Job: join the end of an arm's link bar to the bent sheet bracket that swings it. Origin at the centre of the bar's end, x along the joint's axis.

The bar is an aluminium cross section, 22 mm in x and 20 mm in y, open at its four corners. It has M2.5 threads in its end at y = ±6.5 and a 7 mm bore, with a sideways slot 5.6 mm wide along x for a cable. That cable path should stay usable. The bracket's web is 2 mm sheet, flat over 34 mm in x and 20.5 mm in y, with an 8 mm centre hole and four 2.9 mm holes at x = ±8, y = ±6. The web must lie flat on the part, and thin sheet needs backing.

The joint stalls at 4.1 N m about x. 1,000 a year, dry use.

Two screw patterns meet here, and neither side can take the other's screws, so a plate goes between: first screwed to the bar, then the bracket to it.

It is 34 × 20 mm, which backs the web over its whole flat width, and 6 mm thick. The bracket's four M2.5 screws get 6 mm of thread. At stall each pair carries 4.1 N m / 12 mm = 340 N, or 170 N a screw. The two screws into the bar carry 4.1 N m / 13 mm = 315 N each. They are countersunk 5.8 mm wide, so that their heads lie 0.15 mm below the face and the web sits flat.

On the bar's side a groove 5.6 mm wide and 3 mm deep continues the bar's slot, and a 6 mm hole leads on through the bracket. Beyond the bar's 22 mm the plate is stepped down to 3 mm, since no thread lies there.

Steps, groove and threads call for milling from 6061-T6, in two set-ups.

The model, in OpenSCAD:

```openscad
// Foot plate.

$fn = 96;

CLEAR = 2.9;  // M2.5
CSK_HEAD = 5;  // the M2.5 countersunk screws, DIN 7991
CSK_RIM = 0.25;
CSK_D = CSK_HEAD + 2 * CSK_RIM;  // takes the head flush, ISO 15065
HORN_FACE = 19;
HINGE_T = 2;
LINK_SCREWS = [for (y = [-8, 8], z = [-6, 6]) [y, z]];
BAR_WIDE = 20;
BAR_DEEP = 22;
BAR_PORT = 6.5;
PLATE_BORE = 6;
PLATE_SINK = 0.15;
FOOT_T = 6;
FOOT_GROOVE = 3;
SLOT_WIDE = 5.6;
FOOT_DEEP = 2 * (HORN_FACE - HINGE_T);  // the foot plate backs the bracket's web from bend to bend

thickness = FOOT_T;
hole = 2.5;
deep = FOOT_DEEP;
groove = FOOT_GROOVE;
corner = 1.5;
eps = 0.01;

// A rectangle about the origin, with rounded corners.
module patch(x, y, r) {
    offset(r = r)
        square([x - 2 * r, y - 2 * r], center = true);
}

// A through hole from the bottom face up.
module through_hole(d) {
    translate([0, 0, -eps])
        cylinder(d = d, h = thickness + 2 * eps);
}

// A through hole with a 90 degree countersink in the top face.
module countersunk_hole(d, head_d) {
    sink = (head_d - d) / 2;
    through_hole(d);
    translate([0, 0, thickness - sink])
        cylinder(r1 = d / 2, r2 = head_d / 2 + eps, h = sink + eps);
}

difference() {
    linear_extrude(thickness)
        patch(deep, BAR_WIDE, corner);

    translate([0, 0, -eps])
        linear_extrude(groove + eps)
            difference() {
                square([2 * deep, 2 * BAR_WIDE], center = true);
                for (side = [-1, 1])
                    translate([0, side * (BAR_WIDE + SLOT_WIDE) / 2])
                        square([BAR_DEEP, BAR_WIDE], center = true);
            }

    through_hole(PLATE_BORE);

    for (p = LINK_SCREWS)
        translate(p)
            through_hole(hole);

    for (y = [BAR_PORT, -BAR_PORT])
        translate([0, y, 0])
            countersunk_hole(CLEAR, CSK_D + 2 * PLATE_SINK);
}
```
